We need the ribs that stiffen the base of a palletizing robot's stand. Measure from the middle plane and the floor. The base skin's inside runs up at 276 mm each side to 97 mm high, slopes to 198 mm out at 144 mm high, and is flat across; its folds have 6 mm inside radii. Below, two foot bars start 264 mm out, with their tops at 12 mm.

A forklift passage must stay open: 330 mm wide at 80 mm high, widening to 500 mm at 12 mm high. Three cable ways cross at 0 and ±120 mm, 113 mm up, each with a bush for a 22 mm hole.

The worst-placed rib takes 15 kN straight down from the robot's column, when the arm's peak torque tilts it fore and aft. Half of it enters 106 mm to either side of the middle. Dry hall, painted with the base. 480 a year.

The rib has to fill the skin and still leave the forklift's passage, so it becomes an arch. I cut it from 10 mm S235 by laser; it is flat, and it welds to the skin and the foot bars.

Its outer edge follows the skin's inside. The corners have a 10 mm radius, so they clear the 6 mm folds. Each foot is 18 mm wide and stands 12 mm onto its bar. The arch's top is at 82 mm, which leaves a band 62 mm deep. The 22 mm holes sit in its middle, with 20 mm of steel above and below.

Each foot carries 7.5 kN. The load enters 164 mm inside it, so the band sees 1,230 Nm. At the middle hole the section has 6,120 mm³, which gives 201 MPa for the rib alone. S235 yields at 235 MPa, and the skin welded along the top adds a flange that lowers the stress.

The model, in OpenSCAD:

```openscad
// Cross rib.

$fn = 96;

BASE_SIDE = 282;
BASE_FLAT = 200;
BASE_TOP = 150;
SKIRT_KNEE = 100;
SKIRT_T = 6;
ARCH_SIDE = 168;
ARCH_TOP = 82;
FOOT_BAR_T = 12;
FOOT_BAR_Y = [264, 384];
RIB_T = 10;
RIB_WAYS = [-120, 0, 120];
RIB_WAY_D = 22;
RIB_WAY_Z = 113;
CORNER_R = 10;

foot = FOOT_BAR_Y[0] - 6;

// Rounds the outer corners of a profile.
module rounded(r) {
    offset(r = r) offset(delta = -r) children();
}

// The space inside the skirt, run on below the feet.
module skirt_inside() {
    rounded(CORNER_R)
        offset(delta = -SKIRT_T)
            polygon([
                [BASE_SIDE, -FOOT_BAR_T],
                [BASE_SIDE, SKIRT_KNEE],
                [BASE_FLAT, BASE_TOP],
                [-BASE_FLAT, BASE_TOP],
                [-BASE_SIDE, SKIRT_KNEE],
                [-BASE_SIDE, -FOOT_BAR_T]
            ]);
}

// The arch between the feet, its slopes run on to twice their length.
module arch() {
    low_side = 2 * foot - ARCH_SIDE;
    low_z = 2 * FOOT_BAR_T - ARCH_TOP;
    rounded(CORNER_R)
        polygon([
            [low_side, low_z],
            [ARCH_SIDE, ARCH_TOP],
            [-ARCH_SIDE, ARCH_TOP],
            [-low_side, low_z]
        ]);
}

module rib_profile() {
    difference() {
        intersection() {
            skirt_inside();
            translate([-BASE_SIDE, FOOT_BAR_T])
                square([2 * BASE_SIDE, BASE_TOP]);
        }
        arch();
        // Round holes that the laser cuts or the printer leaves.
        for (y = RIB_WAYS)
            translate([y, RIB_WAY_Z]) circle(d = RIB_WAY_D);
    }
}

rotate([90, 0, 90])
    linear_extrude(height = RIB_T, center = true)
        rib_profile();
```
